Inside a hollow rail, a long strip keeps the upper run of a conveyor chain from sagging. The strip is a 10 x 25 mm steel bar on edge. It needs cross supports at three places in each rail.

- The rail's two side webs are vertical and 92 mm apart, inside to inside.
- The strip runs 4 mm off the rail's middle. Its underside is 131.5 mm above the rail's lower edge.
- The chain's lower run passes below, up to 24 mm above that edge.
- The strip and chain weigh about 7 kg together, shared by the three supports.
- The supports also set the distance between the webs while the rail is welded.

Sixty a year.

Each support carries only about 25 N, so the useful jobs are spacing the webs and giving the strip a flat place to sit. I take the strip's own stock, 25 x 10 mm S235 flat bar, and lay it flat. One bar size then serves both.

The piece is sawn square to 92 mm, which makes the saw cut the gauge for the rail's width. Its 25 mm runs along the rail and leaves room for a weld on either side of the strip. Its 10 mm of height hangs just under the strip, far above the lower chain run.

Even 100 N in the middle gives 2.3 N m on a modulus of 417 mm3, under 6 MPa. No holes or chamfers are needed.

The model, in build123d:

```python
"""Tie. Its origin is its middle; y runs across the rail, x up and z along the rail."""

from build123d import *

RIGHT = (1, 0, 0)
LEFT = (-1, 0, 0)
AFT = (0, 1, 0)
UP = (0, 0, 1)
RAIL_GAP = 92
STRIP_W = 10
STRIP_H = 25


def at(origin, z=UP, x=None):
    """A piece at origin, with its z and x pointing these ways."""
    return Plane(origin, x or (AFT if abs(z[0]) > 0.5 else RIGHT), z).location


def flat(width, height, radius=0):
    with BuildSketch(mode=Mode.PRIVATE) as section:
        Rectangle(width, height)
        if radius:
            fillet(section.vertices(), radius)
    return section.sketch


def beam(section, length, *drilled):
    """A sawn length along y, legs toward +x. drilled: (diameter, [(y, z), ...]) through the web."""
    with BuildPart() as body:
        extrude(Plane.ZX * section, amount=length / 2, both=True)
        for d, spots in drilled:
            with Locations(*[at((0, y, z), LEFT) for y, z in spots]):
                Hole(d / 2)
    return body.part


result = beam(flat(STRIP_H, STRIP_W), RAIL_GAP)
```
